- Holds the lower edge of a removable side panel to a steel frame, so that no screw shows there and the panel pulls off from outside.
- Zero is the frame's outer face; outward is plus.
- The frame is 2 mm thick and holds a rubber grommet with a 5 mm bore and a lip that is 12 mm across and stands 1.2 mm proud.
- The panel is 5 mm ABS. Its inner face is at +10 mm, and the peg is fixed to it without marking the outside.
- Pulling the panel off loads one peg with up to 50 N.
- Behind the frame at least 10 mm is free.
- Indoors, wiped with lab cleaners. 1,600 a year.

Since nothing may show outside, the peg has to be cemented to the panel. I make it of ABS like the panel, so that solvent cement welds the two. A 16 mm body gives 200 mm² of joint, and 50 N loads that with only 0.25 MPa.

The body runs from the panel at +10 down to +1.2 mm, where it rests on the grommet's lip and sets the panel's distance. The pin beyond it is 5.4 mm across, 0.4 over the grommet's bore, so the rubber grips it and stops rattle. It keeps that size to -3.5 mm, right through the frame, then tapers to 3.4 mm at -6 to find the hole blind.

It is round throughout, so a lathe turns it complete from bar.

CAD program (build123d, mm):

```python
"""Side peg."""

from functools import cache
from math import acos, sin, tan
from build123d import *

CHEEK_T = 15
SIDE_T = 5
GROMMET_LIP = 1.2


def outline(*corners):
    """A face through corners (x, y), or (x, y, radius) where the corner is round."""
    points, runs = [Vector(*c[:2]) for c in corners], []
    for k, (corner, here) in enumerate(zip(corners, points)):
        if len(corner) < 3 or not corner[2]:
            runs.append((here, here, None))
            continue
        a, b = (points[k - 1] - here).normalized(), (points[(k + 1) % len(points)] - here).normalized()
        half = acos(a.dot(b)) / 2
        start, end = here + a * (corner[2] / tan(half)), here + b * (corner[2] / tan(half))
        runs.append((start, end, Edge.make_three_point_arc(start, here + (a + b).normalized() * (corner[2] / sin(half) - corner[2]), end)))
    edges = []
    for (_, end, arc), (start, _, _) in zip(runs, runs[1:] + runs[:1]):
        edges += [arc] * (arc is not None) + ([Edge.make_line(end, start)] if (start - end).length > 1e-6 else [])
    face = Face(Wire(edges))
    return face if face.normal_at().Z > 0 else -face


def lathe(*profile, mode=Mode.ADD):
    """Revolves a half section, given as (diameter, z) or (diameter, z, radius), about z."""
    revolve(Plane.XZ * outline(*[(p[0] / 2, *p[1:]) for p in profile]), Axis.Z, mode=mode)


@cache
def make_side_peg():  # plugs into a grommet of the frame, so that the panel comes off from outside
    with BuildPart() as part:
        lathe((0, -6), (3.4, -6), (5.4, -3.5), (5.4, GROMMET_LIP), (16, GROMMET_LIP), (16, CHEEK_T - SIDE_T), (0, CHEEK_T - SIDE_T))
    return part.part


result = make_side_peg()
```
